- A sliding shutter closes the slot through which a saw's spindle passes the wall of its wet chamber. One guide at each side keeps it flat on the wall.
- Datums: the wall's wet face, the spindle's vertical centre line, and its axis at the top of travel.
- Shutter: acetal, 3 mm thick, 95.6 mm wide, from 64 mm below the axis to 96 above. It moves 28.2 mm down, at up to 30 mm/s.
- The spindle also slides through the shutter's rubber wiper at 100 mm/s and drags it off the wall.
- Wall: 1.5 mm sheet with 3.4 mm holes 54 mm from the centre line, 39 mm below and 61 above the axis. M3 × 8 screws come from behind.
- Room: wiper to 41 mm from the centre line, partition at 63, a bar's end 8 mm off the wall.
- Water, silicon dust, no grease.
- 400 a year.

Grease is forbidden and the guide is always wet, so it needs a plastic that slides dry and swells little in water. As specified it is acetal, which does so on metal. But the shutter is acetal too, and acetal wears fast on acetal, the more so with silicon dust between. Before it is made, the guide's material must change to PET: unlike plastics wear far less on each other, and PET swells no more than acetal. All sizes stay. It is milled from plate.

The section is a bar with a lip. The bar's edge stands 48 mm from the centre line and leaves the shutter 0.2 mm at each side. The step under the lip is 3.3 mm deep, 0.3 more than the shutter. The lip covers 4.8 mm of the shutter's edge and holds it when the spindle pulls it off the wall. It is 3.7 mm thick and ends 2 mm short of the wiper.

At 7 mm the guide stays 1 mm behind that bar and gives the M3 screws 6.5 mm of thread. It is 120 mm long, and with the shutter right down 117 mm are still engaged.

Both threads lie 50 mm from the middle, so the same piece, turned end for end, fits the other side.

The model, in build123d:

```python
"""Shutter guide.

x runs outward from the bar's edge, 48 mm from the spindle's centre line, and y from the wall's wet face into the chamber.
z = 0 is the guide's middle, 11 mm above the spindle's axis at the top of travel. Seen from the chamber, z runs up on the left guide and down on the right one."""

from dataclasses import dataclass
from build123d import *

X, Y, Z = Vector(1, 0, 0), Vector(0, 1, 0), Vector(0, 0, 1)
ADD, CUT = Mode.ADD, Mode.SUBTRACT
skin = 1.5
shutter_t = 3
shutter_guide_z = (845, 965)
shutter_gap = shutter_t + 0.3


def span(middle, size):
    return middle - size / 2, middle + size / 2


def both(reach):
    return -reach, reach


def size(pair):
    return pair[1] - pair[0]


class C(float):
    """A chamfer of 45 degrees, where a sketch's corner would name its radius."""


def outline(points):
    """A sketch through corners (u, v); (u, v, radius) is rounded, and (u, v, C(size)) chamfered."""
    with BuildSketch() as sketch:
        Polygon(*[p[:2] for p in points], align=None)
        for bevelled, amount in sorted({(isinstance(p[2], C), p[2]) for p in points if len(p) > 2}):
            corners = [Vector(*p[:2]) for p in points if p[2:] == (amount,) and isinstance(p[2], C) == bevelled]
            (chamfer if bevelled else fillet)([v for v in sketch.vertices() if Vector(v) in corners], amount)
    return sketch.sketch


def prism(sketch, axis, reach, mode=ADD):
    """Extrudes a sketch over a range of X (sketched in y, z), Y (in x, z) or Z (in x, y)."""
    plane = Plane.YZ if axis == X else Plane.XZ if axis == Y else Plane.XY
    add([Solid.extrude(face, axis * size(reach)) for face in sketch.moved(Pos(axis * reach[0]) * plane.location).faces()], mode=mode)


def rod(starts, way, d, length, mode=ADD):
    """A cylinder from one point, or from each of a list."""
    with Locations(*[Plane(p, z_dir=way).location for p in (starts if isinstance(starts, list) else [starts])]):
        Cylinder(d / 2, length, align=(Align.CENTER, Align.CENTER, Align.MIN), mode=mode)


def bore(starts, way, d, depth):
    rod(starts, way, d, depth, CUT)


PITCH = {3: 0.5, 4: 0.7, 5: 0.8, 6: 1, 8: 1.25, 10: 1.5, 12: 1.75, 16: 2}
CLEARANCE = {3: 3.4, 4: 4.5, 5: 5.5, 6: 6.6, 8: 9, 10: 11}
COUNTERBORE = {3: 6.5, 4: 8, 5: 10, 6: 11, 8: 15}


def tapped(mouths, way, d, depth, pitch=None):
    """A thread that deep, in a core hole two pitches deeper."""
    pitch = pitch or PITCH[d]
    bore(mouths, way, d, depth)
    bore(mouths, way, d - pitch, depth + 2 * pitch)


@dataclass
class Holes:
    """A pattern of screws: the seats of their heads, the way they point, and the thickness that they clamp."""

    d: int
    length: float
    grip: float
    way: Vector
    seats: list

    def at(self, frame):
        plane = Plane(frame)
        way = plane.from_local_coords(self.way) - plane.origin
        return Holes(self.d, self.length, self.grip, way, [plane.from_local_coords(Vector(p)) for p in self.seats])

    def only(self, *picks):
        return Holes(self.d, self.length, self.grip, self.way, [self.seats[k] for k in picks])

    def clear(self, sunk=0):
        """Clearance holes, with a counterbore that deep."""
        bore(list(self.seats), self.way, CLEARANCE[self.d], self.grip)
        if sunk:
            bore(list(self.seats), -self.way, COUNTERBORE[self.d], sunk)

    @property
    def mouths(self):
        return [Vector(p) + self.way * self.grip for p in self.seats]

    @property
    def thread_depth(self):
        """Two pitches past the screw's tip."""
        return self.length - self.grip + 2 * PITCH[self.d]

    def tap(self):
        tapped(self.mouths, self.way, self.d, self.thread_depth)

    def threads(self):
        """The same, as a bought unit lists them."""
        return [thread(False, self.d, PITCH[self.d], mouth, mouth + self.way * self.thread_depth) for mouth in self.mouths]


def thread(male, d, pitch, start, end):
    return {"male": male, "d": d, "pitch": pitch, "from": list(Vector(start)), "to": list(Vector(end))}


shutter_guide_holes = Holes(3, 8, skin, Y, [(6, -skin, z) for z in both(50)])

with BuildPart() as part:
    prism(outline([(0, 0), (12, 0), (12, 7), (-5, 7), (-5, shutter_gap), (0, shutter_gap)]), Z, span(0, size(shutter_guide_z)))
    shutter_guide_holes.tap()

result = part.part
```
